You are designing the outer bone of a powered finger; 500 a year. It hinges on the inner segment, is pulled round by two link rods and carries a soft fingertip.

Origin on the hinge axis; z toward the tip, y toward the finger's back.
- Hinge: a bronze sleeve 12.82 long; through it an axle 12.9 long with M2 threads in its ends for countersunk screws.
- Rods: one each side, outer faces 6.4 from the middle, on 1.5 mm rivets at y −4, z 6.
- Inner segment: its end is an arc of 4.3 mm radius round the hinge, with a stop land at the back; its palm side lies at y −8.6. The finger folds to 126 degrees without touching it, and no gap may open at the back.
- Fingertip: silicone, 6.6 mm bore from z 15.5 to 27, with an inner bead at z 19.

Loads: 20 N across the tip at z 44; 220 N in each rod. Keep it light: it sits at the end of the lever.

Fork, cover and core are one piece, milled from 7075-T6. It is hard anodised, because its cheeks rub on the bronze sleeve.

The cheeks stand 12.9 mm apart and are 1.85 mm thick. A rod's 220 N bears on its rivet hole with 220 / (1.5 x 1.85) = 79 MPa. The axle's screw heads are sunk into the cheeks.

A plate 2.5 mm thick joins the cheeks at the back. Its edge runs 0.25 mm outside the inner segment's arc, so it covers the joint at every angle, and it lands on the stop when the finger is straight. The face behind the neck is sloped to clear the folded segment by 0.2 mm.

The core is 7 mm across, so the silicone is stretched by 6 percent and grips. A groove takes its bead. A 4.5 mm hole, 9 deep, saves weight. At the groove a 6.2 mm ring is left with a section modulus of 17 mm³: 20 N x 25 mm gives 30 MPa. The same load bends the plate harder. At z 10.5 it carries the neck alone and is 13.2 mm wide, with a section modulus of 13.8 mm³: 20 N x 33.5 mm gives 49 MPa, a tenth of the alloy's yield strength.

CAD program (OpenSCAD, mm):

```openscad
// End segment. Fork, deflector and the core for the fingertip. Origin on the middle joint.

$fn = 96;
eps = 0.01;

MODULE = 0.5;
TEETH = 19;
WORM_PITCH_D = 5.5;
CENTRES = (MODULE * TEETH + WORM_PITCH_D) / 2;
TUBE_R = 5.8;
KEEL_Y = 4.3;
KEEL_R = 3.9;
MIDDLE_Y = 9;
NOSE_R = CENTRES + TUBE_R - MIDDLE_Y;
ROD_GAP_HALF = 6.45;
ROD_HEAD = [-4, 6];
MIDDLE_SHUT = 126;
RIVET_D = 1.5;
FORK_HALF = 8.3;
FORK_R = 3;
LUG_R = 2.3;
RELIEF_R = 1.6;
inner = 0.5;  // the deflector's faces in y
outer = FORK_R;
DEFLECTOR_END = NOSE_R + 0.25;
NECK_SIDE = 9.2;
NECK_R = 3.8;
SHOULDER = 15.5;
CORE_D = 7;
CORE_END = 27;
CORE_GROOVE = 19;
CORE_Y = FORK_R - NECK_SIDE / 2;
CORE_BORE_D = 4.5;
CORE_BORE_DEPTH = 9;
SIDES = [-1, 1];

along = cos(MIDDLE_SHUT - 90);
across = sin(MIDDLE_SHUT - 90);

// z of the sloped face, which stays 0.2 clear of the inner segment's palm side when folded
function folded(y) = (MIDDLE_Y - KEEL_Y + KEEL_R + 0.2 - y * across) / along;

// Extrudes a sketch in y and z to both sides of x = 0.
module side(width) {
    rotate([90, 0, 90])
        linear_extrude(height = width, center = true)
            children();
}

module fork() {
    side(2 * FORK_HALF)
        hull() {
            circle(FORK_R);
            translate(ROD_HEAD) circle(LUG_R);
            translate([outer - 1, 8]) circle(1);
        }
}

module deflector() {
    corner_r = 2;
    turn = atan2(FORK_HALF - 1, SHOULDER - 9);
    translate([0, outer, 0])
        rotate([90, 0, 0])
            linear_extrude(height = outer - inner)
                hull() {
                    polygon([[-FORK_HALF, 6], [FORK_HALF, 6], [1, SHOULDER], [-1, SHOULDER]]);
                    for (s = SIDES)
                        translate([s * (FORK_HALF - corner_r), 9 - corner_r * tan(turn / 2)])
                            circle(corner_r);
                }
}

module neck() {
    translate([0, CORE_Y, 10])
        linear_extrude(height = SHOULDER - 10)
            offset(r = NECK_R)
                square(NECK_SIDE - 2 * NECK_R, center = true);
}

module core() {
    r = CORE_D / 2;
    translate([0, CORE_Y, 0])
        rotate_extrude()
            difference() {
                polygon([[0, SHOULDER - eps], [r, SHOULDER - eps], [r, CORE_END - 0.5],
                         [r - 0.5, CORE_END], [0, CORE_END]]);
                // the fingertip's bead snaps in here
                translate([r + 1.7, CORE_GROOVE]) circle(2.1);
            }
}

module rod_gap() {
    side(2 * ROD_GAP_HALF)
        polygon([[5, -5], [5, DEFLECTOR_END], [inner, DEFLECTOR_END],
                 [inner, folded(inner)], [-7, folded(-7)], [-7, -5]]);
}

module relief_bores(start) {
    for (s = SIDES)
        translate([s * (ROD_GAP_HALF - 1), start, DEFLECTOR_END - 1])
            rotate([-90, 0, 0])
                cylinder(r = RELIEF_R, h = outer);
}

// The bores have their floor in the cheeks and open into the gap between them.
module corner_reliefs() {
    relief_bores(inner);
    intersection() {
        relief_bores(inner - eps);
        cube([2 * ROD_GAP_HALF, 20, 20], center = true);
    }
}

module fork_bores() {
    side(2 * FORK_HALF + 2 * eps) {
        circle(d = 2.1);
        translate(ROD_HEAD) circle(d = RIVET_D);
    }
    for (s = SIDES)
        translate([s * (FORK_HALF + eps), 0, 0])
            rotate([0, -s * 90, 0])
                cylinder(r1 = 4.5 / 2 + eps, r2 = 4.5 / 2 - 1.25, h = 1.25 + eps);
}

module core_bore() {
    r = CORE_BORE_D / 2;
    floor_z = CORE_END - CORE_BORE_DEPTH;
    translate([0, CORE_Y, 0])
        rotate_extrude()
            polygon([[0, floor_z - 1.35],  // the drill's point
                     [r, floor_z], [r, CORE_END + eps], [0, CORE_END + eps]]);
}

difference() {
    union() {
        fork();
        deflector();
        neck();
        core();
    }
    rod_gap();
    corner_reliefs();
    fork_bores();
    core_bore();
}
```
